A probe stand's vertical slide needs its fixed rail. The rail bolts to the front of a housing, and a U-shaped carriage runs up and down on it. Datum: centre of the mounting face, x up, y across, z outward.

- Housing: M2 threads on an 11 mm square; 2.5 mm dowels standing out at (−9.8, 5.5) and (1, −5.5).
- Carriage tunnel: 23.7 mm wide, 8.5 mm deep.
- Carries four 2 mm rods, 38 mm long, at y ±9.2, z 2.8 and 6.2.
- A 5 mm square pusher passes through. Its centre works from x −4.6 to 1.9 and must be stopped within 0.7 mm beyond either end.
- A 5 mm spring at z 4 pushes the pusher up from x −19.
- A collar above has its underside at x 17.7 and reaches out to z 1.6.
- End plates: M2.5 screws at y ±5.2, z 5.
- Load: 30 N sideways at the rail's top. 300 a year.

The rail must guide, stop the pusher and house the spring, all within the tunnel's 8.5 mm. I mill it from 6061, 38.1 × 20.4 × 8 mm, and anodise it.

The screw heads sink 2.2 mm, because the carriage passes only 0.5 mm above the face. The dowel holes are 2.52 mm, a slip fit. The side load acts 23.5 mm above the midpoint of the dowels, which stand 15.4 mm apart. Each sees at most 30 × 23.5 / 15.4 + 15 = 61 N, or 12 MPa.

The window is 14.55 × 5.6 mm with 2.2 mm corners. The pusher's square corners meet those round corners 1.1 mm before the window's ends. That leaves 14.55 − 2.2 − 5 = 7.35 mm of travel for a working stroke of 6.5 mm.

A 5.4 mm bore from the lower end opens into the window and guides the spring. At the top, a rebate 1.5 mm high and 2 mm deep clears the collar by 0.15 mm below and 0.4 mm in front.

The part in build123d (millimetres):

```python
"""Z pedestal."""

from collections import namedtuple
from build123d import *

PITCH = {2: 0.4, 2.5: 0.45, 3: 0.5, 4: 0.7, 5: 0.8}
CLEAR = {2: 2.4, 2.5: 2.9, 3: 3.4, 3.5: 3.7, 5: 5.5}
SINK = {2: (4.1, 2.2), 2.5: (4.8, 2.7), 3: (5.8, 3.2), 3.5: (6.2, 3.7)}  # counterbores: diameter, depth
TAP_DEPTH = 5.5
Slide = namedtuple("Slide", "pedestal width trough carriage span gap race balls travel stroke offset ahead screw gib_screws")
X = Slide(pedestal=44.4, width=24, trough=16, carriage=44.4, span=50.8, gap=0.3, race=4, balls=9,
          travel=12.7, stroke=13, offset=-4.4, ahead=2.35, screw=(22.5, 7.6), gib_screws=(-19, 0, 19))
Y = Slide(pedestal=39.2, width=X.width, trough=X.trough, carriage=38.1, span=X.carriage, gap=X.gap, race=X.race, balls=7,
          travel=X.travel, stroke=X.stroke, offset=2, ahead=10.8, screw=(16, 10.4), gib_screws=(-14.5, 0, 14.5))
Z = Slide(pedestal=38.1, width=20.4, trough=0, carriage=38.1, span=Y.carriage, gap=0.8, race=4.5, balls=Y.balls,
          travel=6.35, stroke=6.5, offset=-4, ahead=1.3, screw=(13, 11.8), gib_screws=(-9.5, 9.5))
PEDESTAL_H, TROUGH_Z, DRIVE_Z = 8, 1, 4
OVERRUN = 0.5  # from each end of the rated travel to the stop
ROD_D, CHANNEL_W = 2, 5.4
LAND_W, LAND_H = 1.2, 1.1  # keeps the two rods of a channel in their corners
BALL_D = 3
HOUSING_H = 40.7
COLLAR_H = 6.8
Z_PEDESTAL_Z = 23
CAP_SCREW = (5.2, 5)
REBATE_L, REBATE_H = 1.5, 2  # clears the collar
PEDESTAL_SCREWS, PEDESTAL_DOWELS = 11, ((-9.8, 5.5), (1, -5.5))
DOWEL_SLIP = 2.52
PUSHER_W = 5
BALL_DEPTH = 2.2
WINDOW_W = 5.6
WINDOW_L = 14.55
WINDOW_R = 2.2
Z_SPRING_HOLE = 5.4
Z_SPRING_DEPTH = 12.5
STEM_L, SPINDLE_OUT = 9.5, 17.5  # the spindle stands this far out of the stem at zero
Z_HEAD_RISE = 1.2
TOP_ON_Z = (Align.CENTER, Align.CENTER, Align.MAX)
STANDING = (Align.CENTER, Align.MIN)
SIDES = (-1, 1)


def ends(s):
    return [-s.ahead - OVERRUN, s.travel - s.ahead + OVERRUN]


Z_TIP = HOUSING_H + COLLAR_H + Z_HEAD_RISE - STEM_L - SPINDLE_OUT + Z.ahead
PUSHER_X = Z_TIP - (BALL_D - BALL_DEPTH) - PUSHER_W / 2 - Z_PEDESTAL_Z - Z.offset
WINDOW_X = Z.offset + PUSHER_X + sum(ends(Z)) / 2


def facing(way, *points):
    """Hole mouths on a face that looks this way."""
    return [Plane(point, z_dir=way).location for point in points]


def end_holes(length, y, z):
    return [hole for end in SIDES for side in SIDES for hole in facing((end, 0, 0), (end * length / 2, side * y, z))]


Z_PEDESTAL_HOLES = [Pos(0, 0, PEDESTAL_H) * spot for spot in GridLocations(PEDESTAL_SCREWS, PEDESTAL_SCREWS, 2, 2)]
Z_DOWEL_HOLES = [Pos(x, y, PEDESTAL_H) for x, y in PEDESTAL_DOWELS]
Z_SPRING_MOUTH = facing((-1, 0, 0), (-Z.pedestal / 2, 0, DRIVE_Z))


def drill(holes, d, depth):
    with Locations(holes):
        Cylinder(d / 2, depth, align=TOP_ON_Z, mode=Mode.SUBTRACT)


def tap_blind(holes, d, depth=TAP_DEPTH):
    drill(holes, d, depth)
    drill(holes, d - PITCH[d], depth + 2 * PITCH[d])


def counterbore(holes, d, depth):
    with Locations(holes):
        CounterBoreHole(CLEAR[d] / 2, SINK[d][0] / 2, SINK[d][1], depth)


def pedestal(s):
    with BuildPart() as rail:
        with BuildSketch(Plane.YZ):
            Rectangle(s.width, PEDESTAL_H, align=STANDING)
            with Locations([(side * s.width / 2, s.race) for side in SIDES]):
                Rectangle(2 * ROD_D, CHANNEL_W, mode=Mode.SUBTRACT)
            with Locations((0, s.race)):
                Rectangle(s.width - 2 * (ROD_D - LAND_H), LAND_W)
            if s.trough:
                with Locations((0, TROUGH_Z)):
                    Rectangle(s.trough, PEDESTAL_H, align=STANDING, mode=Mode.SUBTRACT)
        extrude(amount=s.pedestal / 2, both=True)
    return rail.part


with BuildPart() as rail:
    add(pedestal(Z))
    with BuildSketch(Pos(WINDOW_X, 0)):
        RectangleRounded(WINDOW_L, WINDOW_W, WINDOW_R)
    extrude(amount=PEDESTAL_H, mode=Mode.SUBTRACT)
    with Locations((Z.pedestal / 2, 0)):
        Box(2 * REBATE_L, Z.width, 2 * REBATE_H, mode=Mode.SUBTRACT)
    counterbore(Z_PEDESTAL_HOLES, 2, PEDESTAL_H)
    drill(Z_DOWEL_HOLES, DOWEL_SLIP, PEDESTAL_H)
    drill(Z_SPRING_MOUTH, Z_SPRING_HOLE, Z_SPRING_DEPTH)
    tap_blind(end_holes(Z.pedestal, *CAP_SCREW), 2.5)

result = rail.part
```
